A tag for printed identification, fixed to one air tube of a therapy glove.

- The tube is polyurethane, 6 mm outside diameter. The tag sits on a nearly straight stretch about 9 mm long.
- It must be replaceable while the tube is connected at both ends, so it can't be threaded over.
- Printed field: at least 10 x 12 mm, flat and readable, standing clear of the tube.
- It must not slide or turn, and must not scratch the hand beside it.
- It is wiped clean now and then; no load beyond an occasional tug.
- 30,000 a year.

A tag that can't be threaded on has to wrap round from the side. This one is a single strip of polyester film, 0.3 mm thick: stiff enough for the flag to stand out flat, thin enough to take a 3 mm radius when rolled hot, and easy to wipe.

The band is 9 mm wide, to suit the straight stretch. It goes 300 degrees round the tube and is stuck down. Stopping short of a full turn keeps it to one layer, with no overlapping end to peel.

From the band a flat tab leads to an oval flag, 15 x 20 mm, centred 15 mm out. A 10 x 12 mm print field fits inside the oval, and the oval has no corner to scratch. The outline is plain and flat, so one steel-rule die cuts it, and the band is rolled afterwards.

The rolling must be done hot: the band is held round a 6 mm rod at about 150 °C and cooled there, while the flag is kept cool and flat. The bend strains the film's faces by 0.15 / 3.15 = 4.8%, and polyester film yields at about 2.5%. Rolled cold, the band would spring back most of the way and keep pulling its free end off the tube.

The model, in build123d:

```python
"""Label. A flag whose band is stuck round the tube; the tube runs along X."""

from build123d import *

TUBE = (6, 4)
LABEL_W = 9
LABEL_T = 0.3
LABEL_LOOP = 300
FLAG = (15, 20)
FLAG_AT = 15

radius = TUBE[0] / 2
with BuildPart() as label:
    with BuildSketch(Plane.XY.offset(radius)):
        Rectangle(LABEL_W, FLAG_AT, align=(Align.CENTER, Align.MAX))
        with Locations((0, -FLAG_AT)):
            Ellipse(FLAG[0] / 2, FLAG[1] / 2)
    extrude(amount=LABEL_T)
    with BuildSketch(Plane.XZ):
        with Locations((0, radius)):
            Rectangle(LABEL_W, LABEL_T, align=(Align.CENTER, Align.MIN))
    revolve(axis=Axis((0, 0, 0), (-1, 0, 0)), revolution_arc=LABEL_LOOP)

result = label.part
```
